A glider's instrument tube, 114.3 mm across, hangs in two clamps. This is a clamp's removable lower half; taking it off frees the tube on deck.

From the tube's axis: the upper half ends 1 mm above centre and has M4 clearance holes 66 mm out on each side, with through bolts dropped in from above. Washers are 9 mm across and the lock nuts 7 mm across flats. Two rubber strips, 5 mm wide and 2 thick, are stuck round the tube, 10 mm each side of the clamp's middle. They should end up 1.7 mm thick.

Worst pull in a rough lift is about 100 N a bolt. When the glider is put down, this part must touch first and keep the tube 10 mm off the deck. The tube must stay electrically apart from the frame. It works in sea water. Make twenty a year.

Acetal answers the sea water and the insulation at once, and the pull is light. The part is cut out of plate on the mill, then stood in the vise for its nut seats.

It is 26 mm wide, enough to cover both rubber strips. The bore is 117.7 mm, the tube plus two strips squeezed to 1.7 mm. That squeeze also takes up the roughly 0.1 mm by which acetal grows in 20 K. The part stops 1 mm below centre, so a 2 mm gap stays between the halves and the bolts load the rubber before the halves can meet.

The outside radius is 70 mm, which holds the tube 12.9 mm off the deck. An ear at each side takes a bolt through 9 mm of material. The nut sits in a 12 mm notch, open to the side, that clears the washer. Where the ears meet the ring, the corners are rounded to 6 mm.

CAD program (CadQuery, mm):

```python
"""Pod strap."""

import math
import cadquery as cq

CLEARANCE = {3: 3.4, 4: 4.5, 5: 5.5, 6: 6.6, 8: 9.0, 10: 11.0}
POD_R = 57.15
CLAMP_R = 70
CLAMP_W = 26
CLAMP_GAP = 2
CLAMP_EAR, CLAMP_SCREW_Y, CLAMP_SEAT, CLAMP_NOTCH = 71.5, 66, 10, 12  # a through bolt at each side, its head and nut in notches
POD_LINER_ROOM = 1.7

CLAMP_BORE_R = POD_R + POD_LINER_ROOM

profile = (
    cq.Sketch()
    .rect(2 * CLAMP_EAR, 2 * (CLAMP_SEAT + 3))
    .vertices()
    .fillet(3)
    .reset()
    .circle(CLAMP_R)
    .clean()
    .vertices()
    .filter(lambda v: abs(math.hypot(v.X, v.Y) - CLAMP_R) < 0.01 and v.Y)
    .fillet(6)
    .reset()
    .circle(CLAMP_BORE_R, mode="s")
    .push([(0, CLAMP_R - CLAMP_GAP / 2)])
    .rect(3 * CLAMP_R, 2 * CLAMP_R, mode="s")
    .reset()
)
half = cq.Workplane("YZ").placeSketch(profile).extrude(CLAMP_W / 2, both=True)

seat = cq.Workplane("XY", origin=(0, 0, -CLAMP_SEAT))
notches = (
    seat.pushPoints([(0, CLAMP_EAR), (0, -CLAMP_EAR)])
    .slot2D(2 * (CLAMP_EAR - CLAMP_SCREW_Y) + CLAMP_NOTCH, CLAMP_NOTCH, 90)
    .extrude(-CLAMP_R)
)
holes = (
    seat.pushPoints([(0, -CLAMP_SCREW_Y), (0, CLAMP_SCREW_Y)])
    .circle(CLEARANCE[4] / 2)
    .extrude(CLAMP_SEAT)
)

result = half.cut(notches).cut(holes)
```
